In this air cylinder the piston and its rod stand still while a 40 mm barrel moves 30 mm over them. The rod's foot is the datum; it sits in a 25 mm register on two M6 screws, 13 mm apart in x, and a 2.5 mm dowel, 2 mm proud at (6.2, 7.7). Air at up to 1 MPa arrives at (0, ±8): the +y way must feed the space above the piston, the -y way the space below. A moving 25 mm rod seal reaches 42.7 mm up the rod, and a bumper on its cover stops against the piston at 48.2 mm. A second bumper, 4 mm thick with a 28 mm bead, must be held on top and meets the table at 63.7 mm. Blows reach 3.5 kN. The seal is 40 × 31 × 3.25 and the wear ring 40 × 37 × 2.5. Build 1,500 yearly.

Piston and rod are one turned piece of aluminium 6061-T6: no joint to seal, and little weight. Hard anodising and polishing make the rod fit to run in its seal.

The head runs from 48.2 to 59.7 mm and is 39.2 mm across, so only the seal and wear ring come near the barrel. The seal groove lies mid-head, with a thick flange behind each bumper. The upper one, 3.3 mm thick, shears at 3,500 / (π × 31 × 3.3) = 11 MPa. On top, a lipped spigot holds the bumper without a screw.

Both air ways are 4.2 mm holes, 8 mm off the axis. One goes right through, 61.2 mm, and is drilled from both ends. The other is blind and meets a 3 mm side hole at 46.4 mm, above the rod seal's reach.

A slot in the crown lets a screwdriver turn the piston until its foot drops over the dowel.

CAD program (FreeCAD, mm):

```python
"""Piston, its foot at z = 0 and its crown up.

A name ending in _Z is a height above the base's outer face, which lies ROD_Z = 7.8 mm below the foot.
"""

import math
import FreeCAD as App
import Part
from FreeCAD import Vector

BORE = 40  # honed; bore, rod and sleeve are polished to Ra 0.2 after hard anodising
ROD_D = 25
STROKE = 30
SMALL_EDGE = 0.3
DRILL_POINT = 140
JIG_DRILL_POINT = 118
TAP_RUN = 3  # drilled past a blind thread
PLATE_T = 8
CLOSED_HEIGHT = 78
TABLE_REGISTER_DEPTH = 1.5  # centres the table on the sleeve
PAD_H = 3  # a pad on the base's inner face locates the rod
ROD_REGISTER_DEPTH = 3.2  # H7; the rod is centred in it before it meets its dowel
SCREW_D = 6
SCREW_PITCH = 1
SCREW_THREAD_DEPTH = 16
ROD_SCREW_PITCH = 13
BAND_T = 1.5
BAND_END_PLAY = 0.1
PASSAGE_D = 3
FEED_OFFSET = 8  # the rod's two passages from its axis, clear of its screws' counterbores
FEED_D = 4.2
COVER_SHOULDER_Z = 22
ROD_PLAY = 0.05  # f7 when anodised and polished
HEAD_D = 39.2
ROD_LEAD = 0.7
ROD_LEAD_RISE = 0.5
PISTON_SEAL_Z = 60.7  # mid-head, so that a thick flange backs each bumper
PISTON_SEAL_BORE = 31
PISTON_SEAL_GROOVE_W = 3.5
WEAR_RING_Z = 57
WEAR_RING_W = 2.5
WEAR_RING_PLAY = 0.25  # 0.2 when anodised: it guards the bore, and bears only once the guide bands around the barrel are worn
OUTLET_Z = 54.2  # side outlet under the head, beyond the reach of the rod seal
CROWN_SLOT = (16, 3, 2.5)  # length, width, depth; a straight driver clocks the piston by it
BUMPER_BORE = 29
BUMPER_T = 4
SPIGOT_L = 1.5
BEAD_BORE = 28  # snaps behind the lip of a spigot
BEAD_GROOVE_W = 0.8
ROD_DOWEL = (2.5, 6, 2)
ROD_DOWEL_PLAY = 0.3
DOWEL_END_ROOM = 0.5
ROD_DOWEL_AT = (6.2, 7.7)


def point_length(diameter, point=DRILL_POINT):
    return diameter / 2 * math.tan(math.radians(90 - point / 2))


TABLE_Z = CLOSED_HEIGHT - PLATE_T
SLEEVE_TOP_Z = TABLE_Z + TABLE_REGISTER_DEPTH
PAD_Z = PLATE_T + PAD_H
ROD_Z = PAD_Z - ROD_REGISTER_DEPTH
HEAD_Z = COVER_SHOULDER_Z + BUMPER_T + STROKE
CROWN_Z = SLEEVE_TOP_Z - BUMPER_T + SPIGOT_L
PISTON_L = CROWN_Z - ROD_Z
WEAR_GROOVE_D = BORE - 2 * BAND_T - WEAR_RING_PLAY
WEAR_GROOVE_W = WEAR_RING_W + BAND_END_PLAY
EXTEND, RETRACT = SIDES = (1, -1)  # the side of Y on which each air way lies
ROD_SCREWS = [(side * ROD_SCREW_PITCH / 2, 0) for side in SIDES]


def from_below(shape, x, y):
    turn = App.Rotation(Vector(1, 0, 0), 180)
    return shape.transformed(App.Placement(Vector(x, y, 0), turn).toMatrix())


def revolved(outline):
    points = [Vector(r, 0, z) for r, z in outline]
    face = Part.Face(Part.makePolygon(points + points[:1]))
    return face.revolve(Vector(0, 0, 0), Vector(0, 0, 1), 360)


def drilling(*steps, mouth=0, point=DRILL_POINT):
    """The room of a hole: (diameter, depth) steps, a chamfered mouth and the drill's point."""
    first, last = steps[0], steps[-1]
    outline = [(0, 1), (first[0] / 2 + mouth + 1, 1), (first[0] / 2, -mouth)] if mouth else [(0, 1), (first[0] / 2, 1)]
    for (diameter, depth), (smaller, _) in zip(steps, steps[1:]):
        outline += [(diameter / 2, -depth), (smaller / 2, -depth)]
    outline += [(last[0] / 2, -last[1]), (0, -last[1] - point_length(last[0], point))]
    return revolved(outline)


def screw_thread():
    return drilling((SCREW_D, SCREW_THREAD_DEPTH), (SCREW_D - SCREW_PITCH, SCREW_THREAD_DEPTH + TAP_RUN), mouth=SMALL_EDGE)


def dowel_hole(dowel, play):
    diameter, _, proud = dowel
    return drilling((diameter + play, proud + DOWEL_END_ROOM), mouth=SMALL_EDGE)


def ring(bore, outside, height, z=0):
    base = Vector(0, 0, z)
    return Part.makeCylinder(outside / 2, height, base).cut(Part.makeCylinder(bore / 2, height, base))


def slot(length, width, depth, z):
    """The room of a round-ended slot along X, from z downward."""
    r, x = width / 2, length / 2 - width / 2
    wire = Part.Wire([
        Part.makeLine(Vector(-x, -r, z), Vector(x, -r, z)),
        Part.Arc(Vector(x, -r, z), Vector(x + r, 0, z), Vector(x, r, z)).toShape(),
        Part.makeLine(Vector(x, r, z), Vector(-x, r, z)),
        Part.Arc(Vector(-x, r, z), Vector(-x - r, 0, z), Vector(-x, -r, z)).toShape(),
    ])
    return Part.Face(wire).extrude(Vector(0, 0, -depth))


def bumper_spigot(z):
    """The outline of the lipped spigot that holds a bumper, from its seat at z upward."""
    root, lip = BEAD_BORE / 2, BUMPER_BORE / 2
    return [(root, z), (root, z + BEAD_GROOVE_W), (lip, z + BEAD_GROOVE_W), (lip, z + SPIGOT_L - SMALL_EDGE), (lip - SMALL_EDGE, z + SPIGOT_L)]


rod_r, head_r, rod_l, seat_z = (ROD_D - ROD_PLAY) / 2, HEAD_D / 2, HEAD_Z - ROD_Z, PISTON_L - SPIGOT_L
piston = revolved([(0, 0), (rod_r - ROD_LEAD_RISE, 0), (rod_r, ROD_LEAD), (rod_r, rod_l), (head_r - SMALL_EDGE, rod_l), (head_r, rod_l + SMALL_EDGE),
                   (head_r, seat_z - SMALL_EDGE), (head_r - SMALL_EDGE, seat_z), *bumper_spigot(seat_z), (0, PISTON_L)])
# Grooves for seal and wear ring
piston = piston.cut(ring(PISTON_SEAL_BORE, BORE, PISTON_SEAL_GROOVE_W, PISTON_SEAL_Z - ROD_Z))
piston = piston.cut(ring(WEAR_GROOVE_D, BORE, WEAR_GROOVE_W, WEAR_RING_Z - ROD_Z))
# One passage opens in the crown, the other sideways under the head
piston = piston.cut(Part.makeCylinder(FEED_D / 2, PISTON_L + 2, Vector(0, EXTEND * FEED_OFFSET, -1)))
piston = piston.cut(from_below(drilling((FEED_D, OUTLET_Z + PASSAGE_D / 2 - ROD_Z)), 0, RETRACT * FEED_OFFSET))
outlet = App.Placement(Vector(0, RETRACT * ROD_D / 2, OUTLET_Z - ROD_Z), App.Rotation(Vector(0, 0, 1), Vector(0, RETRACT, 0)))
piston = piston.cut(drilling((PASSAGE_D, ROD_D / 2 - FEED_OFFSET), point=JIG_DRILL_POINT).transformed(outlet.toMatrix()))
piston = piston.cut(slot(*CROWN_SLOT, PISTON_L))
# Foot: threads and dowel hole
for x, y in ROD_SCREWS:
    piston = piston.cut(from_below(screw_thread(), x, y))
piston = piston.cut(from_below(dowel_hole(ROD_DOWEL, ROD_DOWEL_PLAY), *ROD_DOWEL_AT))

result = piston
Part.show(result)
```
